First gear of a small reduction that drives a toy robot's wheel, fixed on the motor's shaft.

Datum: the motor's front face, distances along the shaft.
- Shaft: 2 mm, knurled, ends at 9 mm.
- The gearbox floor's inner face lies at 1.6 mm.
- Mating gear: acetal, 40 teeth, module 0.5, 20°, profile shift -0.3, teeth from 1.8 to 5.5 mm, centre distance 12.9 mm. It floats a little along its pin. The stage's ratio is 40 to 12.
- Another gear passes over the shaft's end at 10.6 mm, reaching to 2.5 mm from the axis.
- Speed 13,000 rpm. Torque 0.9 mN m from the motor, and 1.5 mN m when a child forces the wheel.
- Must run quietly and never work loose.
- 100,000 a year.

Tooth load is tiny: 1.5 mN m at 3 mm radius is 0.5 N. Noise and cost decide, so the pinion is moulded acetal. Cut brass would be dearer and louder.

Twelve teeth would be undercut at 20°; avoiding it takes a shift of about (17 - 12)/17 = 0.29. I use +0.3, which also matches the mating gear's -0.3. Teeth are thinned by 0.07 mm for backlash. To run quietly, each flank is a true involute from the base circle, at 2.82 mm radius, to the tip; a single arc from root to tip would stand up to 0.02 mm proud of it between pitch circle and tip. Below the base circle the flank runs straight in along the radius. The teeth are 5.7 mm long against the gear's 3.7, so the gear stays in mesh as it floats.

The bore is 1.92 mm, a press fit of 0.08 mm on the knurled shaft, 7.2 mm deep. Its end is closed by a 1 mm floor: the pinion is pressed until that meets the shaft's end, which sets it 0.2 mm off the gearbox floor without a gauge. Past the teeth it narrows to 4.4 mm and ends at 10 mm, under the passing gear. The gate sits on the closed end.

CAD program (FreeCAD, mm):

```python
"""Motor pinion. z runs along the shaft, away from the motor; z = 0 is the open end, 1.8 mm from the motor's front face."""

import math
import FreeCAD as App
import Part
from FreeCAD import Vector

DRAFT = 0.75
MODULE = 0.5
PINION_TEETH = 12
SHIFT = 0.3
BACKLASH = 0.14
GEAR_FACE = 3.7
END_PLAY = 0.2
CASE_T = 1.6
PRESS = 0.08  # interference of hubs on knurled steel
MOTOR_SHAFT = 2
MOTOR_SHAFT_L = 9


def slope(angle):
    return math.tan(math.radians(angle))


def boss(d, length, draft=DRAFT):
    """Round, d across at z = 0, growing by the draft over its length (shrinking, if the draft is negative)."""
    return Part.makeCone(d / 2, d / 2 + length * slope(draft), length)


def teeth(count, shift, turn=0.0):
    """Teeth at 20 degrees, one of them on x before the turn. Each flank is an involute from base circle to tip, and runs straight along the radius from there to the root circle, which lies inside the base circle."""
    pitch = MODULE * count / 2
    base, tip, root = pitch * math.cos(math.radians(20)), pitch + MODULE * (1 + shift), pitch - MODULE * (1.35 - shift)
    radii = [base + (tip - base) * (n / 6) ** 2 for n in range(7)]  # of the involute's points, closest at the base circle, where it bends most
    half = (math.pi * MODULE / 2 + 2 * shift * MODULE * slope(20) - BACKLASH / 2) / (2 * pitch) + slope(20) - math.radians(20)

    def flank(k, way, r):
        roll = math.acos(min(base / r, 1))
        angle = math.tau * k / count + math.radians(turn) + way * (half - math.tan(roll) + roll)
        return Vector(r * math.cos(angle), r * math.sin(angle), 0)

    def line(start, end):
        return Part.LineSegment(start, end).toShape()

    def spline(points):
        curve = Part.BSplineCurve()
        curve.interpolate(points)
        return curve.toShape()

    outline = []
    for k in range(count):
        outline += [
            line(flank(k, -1, root), flank(k, -1, base)),
            spline([flank(k, -1, r) for r in radii]),
            line(flank(k, -1, tip), flank(k, 1, tip)),
            spline([flank(k, 1, r) for r in reversed(radii)]),
            line(flank(k, 1, base), flank(k, 1, root)),
            line(flank(k, 1, root), flank((k + 1) % count, -1, root)),
        ]
    return Part.Face(Part.Wire(outline))


def pinion_teeth():
    return teeth(PINION_TEETH, SHIFT, 180 / PINION_TEETH)


def bore(d, length):
    """A moulded bore with a lead-in at its lower mouth."""
    lead_in = Part.makeCone(d / 2 + 0.3, d / 2, 0.3)
    return lead_in.fuse(Part.makeCylinder(d / 2, length - 0.3, Vector(0, 0, 0.3))).removeSplitter()


PINION_FACE, PINION_BORE = GEAR_FACE + 2, MOTOR_SHAFT_L - CASE_T - END_PLAY


def make_motor_pinion():
    pinion = pinion_teeth().extrude(Vector(0, 0, PINION_FACE))
    hub = boss(MOTOR_SHAFT + 2.4, PINION_BORE + 1 - PINION_FACE, -DRAFT)
    pinion = pinion.fuse(hub.translated(Vector(0, 0, PINION_FACE))).removeSplitter()
    return pinion.cut(bore(MOTOR_SHAFT - PRESS, PINION_BORE))


result = make_motor_pinion()
Part.show(result)
```
